Two upright tubes hang a camera from its tilt axis, and the camera's bed is clamped to them at a height that the crew sets for balance. With the tilt axis at zero, a 24 mm deep hub with a 12.2 mm bore holds the top, from +12 to -12 mm, with a 3 mm cross pin at zero. The clamp is 18 mm tall, has the same bore and normally sits at -50.5 mm. Below it a safety ring up to 30 mm long is pinned 12 mm above the tube's lower end; leave the clamp 5 mm of downward travel. Each tube takes 54 N at 22 mm ahead of its axis in a hard landing. Our shop can't cut carbon fibre. 2,000 a year.

With carbon ruled out, I saw the post from 12 mm phenolic tube with a 1.5 mm wall. It is light, and needs no machining on the outside for the clamp to slide.

The load bends it with 54 × 22 = 1,190 N mm. On a section modulus of 116 mm³ that is about 10 MPa, low for the laminate. The pin holes run sideways, where this bending stresses the wall least.

The length is 108 mm. Below the hub that leaves room for the clamp and a 30 mm ring, with 6.5 mm of travel down from the clamp's normal place and 29.5 mm up. The two 3.1 mm holes are each 12 mm from an end, so the post fits either way up. They are 0.1 mm larger than the pins, which are pressed into the metal parts around the tube.

The part in OpenSCAD (millimetres):

```openscad
// Post.

$fn = 96;

BOND = 0.1;
PIN_D = 3;
RAIL_D = 12;
RAIL_WALL = 1.5;
POST_L = 108;
POST_UP = 12;
END_PIN = 12;

module tube(d, wall, length) {
    linear_extrude(length)
        difference() {
            circle(d = d);
            circle(d = d - 2 * wall);
        }
}

// A pin hole along x, through both walls, at height z.
module pin_hole(z) {
    translate([0, 0, z])
        rotate([0, 90, 0])
            cylinder(d = PIN_D + BOND, h = 2 * RAIL_D, center = true);
}

difference() {
    translate([0, 0, POST_UP - POST_L])
        tube(RAIL_D, RAIL_WALL, POST_L);
    for (z = [0, POST_UP - POST_L + END_PIN])
        pin_hole(z);
}
```
